Needed: 1,500 a year of the fixed seat for a proportional gas valve. Nitrogen comes up through it, and a rubber-faced poppet closes it.

Datum: the floor of the valve chamber, on the valve's axis.

- The chamber is 18 mm in diameter. Below the floor is an M8 x 0.75 thread, 7.8 mm deep, with the gas feed beneath.
- A recess in the floor, 10.6 mm in diameter and 0.75 mm deep, holds an 8 x 1 O-ring that the seat must compress.
- The poppet's rubber disc is 8 mm in diameter. Its face is 4.5 mm above the floor when shut and rises 0.75 mm.
- The mean sealing diameter must be 6.15 mm, to match a pressure balance.
- It must seal 10 bar with 4 N of closing force, and pass 400 ln/min from 5.5 bar absolute.
- Tightening torque 2 N m.

With only 4 N to seal 10 bar, the lip must be narrow. It is 6.0 mm inside and 6.3 mm outside, so 4 N on 2.9 mm² presses at 1.4 MPa, above the gas's 1 MPa. It stands 4.6 mm high, which lets it sink up to 0.1 mm into the rubber.

The bore is 5.2 mm and flares to 6.0 mm at the lip. Its 21 mm² exceeds the 12 mm² under the lifted poppet, so the lift controls the flow.

I turn it from 316L hexagon bar, which leaves 12 mm spanner flats 2.8 mm high, then passivate it. The hexagon's underside covers the recess and stops metal to metal on a ring 0.6 mm wide, squeezing the O-ring by 25%.

The weakest section is the thread relief, with a 0.8 mm wall. A torque of 2 N m pulls with about 1,250 N, or 83 MPa on 15 mm².

The part in build123d (millimetres):

```python
"""Seat."""

from collections import namedtuple
from math import radians, sqrt, tan
from build123d import *

Thread = namedtuple("Thread", "d pitch length core drilled", defaults=(0, 0, 0))
DOWN = (Align.CENTER, Align.CENTER, Align.MAX)
LEAD_IN = 0.4
ORIFICE = 5.2
LIP_D = 6.3
SEAT_TAP, SEAT_STUB = Thread(8, 0.75, 7.8, 7.25, 10), 6.5
SEAT_HEX, SEAT_HEX_H, SEAT_H = 12, 2.8, 4.6
SEAT_RELIEF = (6.8, 1.5)


def half_section(*points):
    """The face that a turned piece is revolved from, given as (diameter, z) corners."""
    with BuildSketch(Plane.XZ) as sketch:
        Polygon(*[(d / 2, z) for d, z in points], align=None)
    return sketch.sketch


def groove(root, z0, z1):
    revolve(half_section((root, z0), (2 * root, z0), (2 * root, z1), (root, z1)), Axis.Z, mode=Mode.SUBTRACT)


def lead_in(bore):
    """A cone that flares the bore's upper end, at 30 degrees to the axis."""
    Cone(bore / 2, bore / 2 + LEAD_IN, LEAD_IN / tan(radians(30)), align=DOWN, mode=Mode.SUBTRACT)


def hexagon(flats, z0, z1):
    """Spanner flats with their corners skimmed, and chamfered at 30 degrees."""
    face, crest = flats - 0.2, round(1.12 * flats, 1)
    drop = (crest - face) / 2 * tan(radians(30))
    with BuildPart() as part:
        with BuildSketch(Plane.XY.offset(z0)):
            RegularPolygon(flats / sqrt(3), 6)
        extrude(amount=z1 - z0)
        revolve(half_section((0, z0), (face, z0), (crest, z0 + drop), (crest, z1 - drop), (face, z1), (0, z1)),
                Axis.Z, mode=Mode.INTERSECT)
    return part.part


neck, relief = SEAT_RELIEF
with BuildPart() as part:
    revolve(half_section((0, -SEAT_STUB), (neck, -SEAT_STUB), (SEAT_TAP.d, 0.6 - SEAT_STUB),
                         (SEAT_TAP.d, SEAT_HEX_H), (LIP_D, SEAT_H), (0, SEAT_H)), Axis.Z)
    groove(neck, -relief, 0)
    add(hexagon(SEAT_HEX, 0, SEAT_HEX_H))
    Hole(ORIFICE / 2)
    with Locations((0, 0, SEAT_H)):
        lead_in(ORIFICE)

result = part.part
```
